- Holds a ceramic ring, which carries the nozzle, against the end of a laser cutting head.
- Datum: the head's end face, distances toward the work positive.
- Head: M36 x 1.5 outside thread from 0 to -10, then an undercut, and a wider shoulder at -13.
- Ceramic ring: collar 34 mm across from 0 to 5, then a 28 mm neck to 13.
- A 3 mm sensing lead leaves the neck at 11, and nothing may press on it.
- Gas at 4 bar acts inside the ring.
- Operators undo it often, with a spanner, when a ring breaks. Spatter and heat from the cut come from below.
- 150 a year.

A union nut suits this: it pulls the ceramic collar straight onto the head without turning it. I turn it from 6061, bored in three steps. The neck passes through 28.4 mm, the collar sits in 34.5 mm, and the M36 x 1.5 thread follows.

The lip under the collar is 4 mm thick. Gas at 0.4 MPa over 34 mm pushes with about 360 N, less than 1 MPa of shear in that lip. The nut ends at 9 mm, just short of the sensing lead, and its other end at -10 stays 3 mm off the head's shoulder, so it always tightens on the ceramic.

Outside it is 50 mm, with a cone at the lower edge. Two milled flats, 46 mm apart, leave 5 mm of wall over the thread. They are cut over the nut's whole length, of which the cone leaves them 17 mm, from 7 to -10. An ordinary 46 mm spanner is well over 10 mm thick, so under a step at -1 it would stand out past the nut's end and could press on the sensing lead. With no step, it can be held up against the head's shoulder; from there to the lead's edge at 9.5 it has 22.5 mm of room.

The model, in build123d:

```python
"""Nozzle nut. z points up, away from the work, from the nozzle's tip; the head's end face is at z = 28."""

from build123d import *

SIDES = (-1, 1)  # left, right
CUT = Mode.SUBTRACT
BODY_SPAN = (28, 110)


def block(xs, ys, zs, mode=Mode.ADD):
    """A box between limits."""
    with Locations((sum(xs) / 2, sum(ys) / 2, sum(zs) / 2)):
        Box(*(abs(b - a) for a, b in (xs, ys, zs)), mode=mode)


def around(half, middle=0):
    return middle - half, middle + half


def outline(corners):
    """A closed sketch; a corner's third number is its radius."""
    turn = sum(a[0] * b[1] - b[0] * a[1] for a, b in zip(corners, [*corners[1:], corners[0]]))
    with BuildSketch() as sketch:
        Polygon(*[c[:2] for c in (corners if turn > 0 else corners[::-1])], align=None)
        for radius in {c[2] for c in corners if len(c) > 2 and c[2]}:
            fillet([sketch.vertices().sort_by_distance((*c[:2], 0))[0] for c in corners if c[2:] == (radius,)], radius)
    return sketch.sketch


def turned(profile, mode=Mode.ADD):
    """A profile of (diameter, z), revolved about z."""
    revolve(outline([(p[0] / 2, *p[1:]) for p in profile]).moved(Plane.XZ.location), Axis.Z, mode=mode)


NUT_SPAN = (19, 38)
CERAMIC_COLLAR = 23
NUT_D = 50
NUT_FLATS = 46
NUT_FLATS_H = 19  # the nut's whole length, so that a spanner can be held up clear of the sensing lead


def spanner_flats(across, zs):
    for s in SIDES:
        block(around(across), (s * across / 2, s * across), zs, CUT)


low, top = NUT_SPAN
with BuildPart() as nut:
    turned([(28.4, low), (NUT_D - 8, low), (NUT_D, low + 4), (NUT_D, top - 0.5), (NUT_D - 1, top), (36, top), (36, BODY_SPAN[0] - 0.5), (34.5, BODY_SPAN[0] - 0.5), (34.5, CERAMIC_COLLAR), (28.4, CERAMIC_COLLAR)])
    spanner_flats(NUT_FLATS, (low, low + NUT_FLATS_H))

result = nut.part
```
